Inside the neck of a serving robot, one member carries the head. Its foot is welded on the upper face of a 25 mm square beam, and a plate for the head is welded on 159.5 mm above that face. A 4 mm cable rises through the beam and on into the head; its plastic bush, 15.9 mm outside, stands about 4 mm above the beam inside this member. Around it the neck's cover leaves a space 90 mm across. A guest may shove the head with 100 N, acting 380 mm above the beam. The neck is dry and indoors, and 200 are needed a year.

The cable has to run inside, so the member is a tube, and the bush sets its bore at 16 mm. A 2 mm wall makes it 20 mm outside, which stays within the width of the 25 mm beam, so it can be welded all round.

The shove gives 100 x 0.38 = 38 N m at the foot. The section modulus is 464 mm³, so the stress is 82 MPa, about a third of the yield of mild steel. A tube of more than 25 mm would fit in the neck but would overhang the beam.

It is sawn square at both ends to 159.5 mm, because its length sets the height of the head. It needs no holes and no machining.

The part in CadQuery (millimetres):

```python
"""Neck post."""

import cadquery as cq

HEAD_Z = 1368
CHIN = -122  # the head ends on the neck
SHOULDER_Z = 1068
BEAM_W = 25
POST_D = 20
POST_WALL = 2
NECK_PLATE_T = 5
NECK_PLATE_TOP = HEAD_Z + CHIN - 1
POST_L = NECK_PLATE_TOP - NECK_PLATE_T - SHOULDER_Z - BEAM_W / 2
d = POST_D
wall = POST_WALL
length = POST_L

result = cq.Workplane("XY").circle(d / 2).circle(d / 2 - wall).extrude(length)
```
